- A slim 8 mm steel rod runs through a pole of 22.6 mm bore. It bows when it pushes hard, and this part limits the bow.
- Two are used on each rod, 175 and 350 mm from its front pin, so 40,000 are needed a year.
- The rod's rear end swings in normal work. At the 350 mm station this moves the rod up to 3.3 mm off the pole's axis, and the part must not rub then.
- It goes on from the rod's rear end and must stay in place without further parts.
- Side load on the pole's wall: about 70 N, now and then, sliding up to 58 mm.
- Grease, damp and some grit.

The part should be as large as the swing allows, since every spare millimetre is extra bow. The pole leaves 22.6 − 2 × 3.3 = 16.0 mm, so I make the rim 15.5 mm. It runs 0.25 mm clear in normal work and lets the rod bow about 3.5 mm.

Acetal slides on the pole's wall without scoring it and hardly swells in damp. It is injection moulded, parted at the flange's face, with 1.5° of draft.

A 3 mm flange does the touching. An 8 mm long hub, 12 mm across, does the gripping: its 7.9 mm bore is 0.1 mm under the rod, so it presses on and holds by itself. A 1 mm fillet joins the two.

CAD program (FreeCAD, mm):

```python
"""Rod steady. A flanged sleeve, pressed onto the rod."""

import math

import FreeCAD as App
import Part
from FreeCAD import Vector

DRAFT = 1.5
ROOT_R = 1
STEADY_D, STEADY_T, STEADY_HUB_D, STEADY_L, STEADY_BORE = 15.5, 3, 12, 8, 7.9  # as large as the rod's swing allows

slope = math.tan(math.radians(DRAFT))

flange = Part.makeCone(STEADY_D / 2, STEADY_D / 2 - STEADY_T * slope, STEADY_T)
hub = Part.makeCone(STEADY_HUB_D / 2, STEADY_HUB_D / 2 - STEADY_L * slope, STEADY_L)
bore = Part.makeCylinder(STEADY_BORE / 2, STEADY_L)

steady = flange.fuse(hub).removeSplitter()
root = [
    e
    for e in steady.Edges
    if isinstance(e.Curve, Part.Circle)
    and abs(e.Curve.Center.z - STEADY_T) < 1e-4
    and e.Curve.Radius < STEADY_HUB_D / 2
]  # root of the hub
steady = steady.makeFillet(ROOT_R, root).cut(bore)

result = steady
Part.show(result)
```
